- Hinge for a small sprung gate on a key clip. It stays in for life.
- Datum: middle of the hinge, along the pin's axis.
- The gate's heel is 4.6 mm thick, with a 1.6 mm hole, and turns 32°. A 3 mm spring hole crosses the pin's hole, so the heel bears on the pin only by its two side walls, each about 1.2 mm wide where the load presses.
- On each side stands a zinc cheek with a 1.5 mm hole. Its inner face is about 2.4 mm from the middle. Its outer face is 3.6 mm from the middle, with a round recess 2.4 mm across whose floor is at 3.35 mm.
- Worst load: 260 N across the pin, when the open gate is forced against its stop.
- Rain, sweat and pocket dirt. Both ends are in view and touch hands and cloth.
- 400,000 a year.

The pin has to hold itself in plain holes and must not rust, so it is a rivet of 304 stainless steel, cold headed from wire and passivated. The second end is spun over after fitting. Spinning works only the end, so the shank does not swell and bind the gate.

The shank is 1.5 mm. It fills the cheeks' holes and leaves the gate 0.1 mm of play, so only the gate turns on it. In two shear planes, 260 N gives 260 / (2 x 1.77) = 74 MPa. Bending is the harder case. Each wall of the heel presses with 130 N, about 1.2 mm from the middle of the cheek's hole, and 130 x 1.2 / 0.331 = 470 MPa. Annealed 304 yields at about 210 MPa and would bend, so the wire must be drawn to a yield of at least 500 MPa before heading.

Both heads are 2.1 mm across, small enough to form easily and to sit in the 2.4 mm recess. Each has a 0.2 mm rim and a 0.35 mm dome. It stands 0.3 mm out of the face, with no sharp edge to catch cloth.

CAD program (FreeCAD, mm):

```python
"""Pivot pin. As riveted: the tail is set to the shape of the head."""

import math

import FreeCAD as App
import Part
from FreeCAD import Vector

WING_HALF = 3.6
PIN_HEAD_D = 2.1
PIN_RIM = 0.2
PIN_DOME = 0.35
PIN_SEAT = WING_HALF - 0.25
PIN_HOLE, PIN_PLAY = 1.6, 0.1
PIN_D = PIN_HOLE - PIN_PLAY  # it fills the holes of the cheeks, and only the gate turns on it

top = PIN_SEAT + PIN_RIM + PIN_DOME
dome_r = ((PIN_HEAD_D / 2) ** 2 + PIN_DOME**2) / (2 * PIN_DOME)
mid_x = PIN_HEAD_D / 4
mid_z = top - dome_r + math.sqrt(dome_r**2 - mid_x**2)

outline = Part.makePolygon([
    Vector(0, 0, top),
    Vector(0, 0, 0),
    Vector(PIN_D / 2, 0, 0),
    Vector(PIN_D / 2, 0, PIN_SEAT),
    Vector(PIN_HEAD_D / 2, 0, PIN_SEAT),
    Vector(PIN_HEAD_D / 2, 0, PIN_SEAT + PIN_RIM),
])
dome = Part.Arc(
    Vector(PIN_HEAD_D / 2, 0, PIN_SEAT + PIN_RIM),
    Vector(mid_x, 0, mid_z),
    Vector(0, 0, top),
).toShape()

profile = Part.Face(Part.Wire(outline.Edges + [dome]))
half = profile.revolve(Vector(0, 0, 0), Vector(0, 0, 1), 360)

result = half.fuse(half.mirror(Vector(0, 0, 0), Vector(0, 0, 1)))
Part.show(result)
```
